Two of these carry a 7 kg cabinet door that opens 135°, each fixed to the steel door frame, with a 7.5 mm pin on the door dropping into it from above by up to 21 mm. Measured from the pin's axis, the frame's face lies 11.5 mm behind and is flat up to 28.5 mm toward the opening, where a sealing lip begins; the door's inner face and the inside of its rim are each 7 mm away, the rim sweeps a radius of 10.8 mm as the door turns, and a foam seal on the door, from 24.7 mm onward, leaves 8.5 mm free before the frame. Leaning on the open door loads the lower pin with 420 N toward the opening and 23° back toward the frame; 1,200 leaves are made a year, for indoor use.

A straight leaf would stand in the way of the door's rim, which swings in between pin and frame. I therefore bend a swan neck: the arm leaves the eye on its front side, runs past the sweep and only then turns back to the frame. The neck's inner face is 12.5 mm from the axis, so 12.5 - 10.8 = 1.7 mm stays free. Its foot ends at 28 mm, just short of the lip's bend.

The leaf is 2.5 mm S235, laser cut, bent, and curled round a 7.8 mm bore, which gives the pin 0.3 mm of play. The eye's radius is 6.4 mm, 0.6 mm clear of the door; 3 mm sheet would leave 0.1 mm.

At the front bend, 420 N on a lever of 9 mm gives 3,780 / 22 = 172 MPa, below yield, even if only the 21 mm beside the pin carry it. Welded to the frame, it is powder coated with it, but its bore must be plugged and the door's pin masked: at some 0.08 mm a face, coats on both would take 4 x 0.08 = 0.32 mm, more than the whole play, and the door would not drop on. Left bare, both are greased.

The part in OpenSCAD (millimetres):

```openscad
// Hinge leaf. A swan neck with a rolled eye, welded to the stile. Origin: the top of the eye.

$fn = 96;

SHEET = 1.5;
DOOR_FRONT = 20;
DOOR_INSIDE = SHEET - DOOR_FRONT;
HINGE_BARREL_D = 14;
HINGE_Y = DOOR_INSIDE + HINGE_BARREL_D / 2;
HINGE_T = 2.5;
HINGE_EYE = 7.8;
HINGE_H = 65;
HINGE_ARM = 12.5;
HINGE_FOOT = 28;
CURL = 280;

arm = -HINGE_EYE / 2 - HINGE_T;
leg = HINGE_ARM + HINGE_T;
foot = -HINGE_Y - HINGE_T;

// Centres of the two bends; each has an inside radius of HINGE_T.
arm_bend = [leg - 2 * HINGE_T, arm + 2 * HINGE_T];
foot_bend = [leg + HINGE_T, foot - HINGE_T];

// Points along an arc, both ends included.
function arc(centre, r, start, end) =
    let (steps = ceil($fn * abs(end - start) / 360))
    [for (i = [0 : steps]) centre + r * [cos(start + (end - start) * i / steps),
                                         sin(start + (end - start) * i / steps)]];

// The section of the sheet: rolled eye about the origin, arm, leg and foot.
module leaf_section() {
    polygon(concat(
        // outside of the eye, then along the sheet to the end of the foot
        arc([0, 0], HINGE_EYE / 2 + HINGE_T, 270 - CURL, 270),
        arc(arm_bend, 2 * HINGE_T, 270, 360),
        arc(foot_bend, HINGE_T, 180, 90),
        [[HINGE_FOOT, foot], [HINGE_FOOT, foot + HINGE_T]],
        // back along the other face and round the bore
        arc(foot_bend, 2 * HINGE_T, 90, 180),
        arc(arm_bend, HINGE_T, 360, 270),
        arc([0, 0], HINGE_EYE / 2, 270, 270 - CURL)
    ));
}

module leaf() {
    translate([0, 0, -HINGE_H])
        linear_extrude(height = HINGE_H)
            leaf_section();
}

leaf();
```
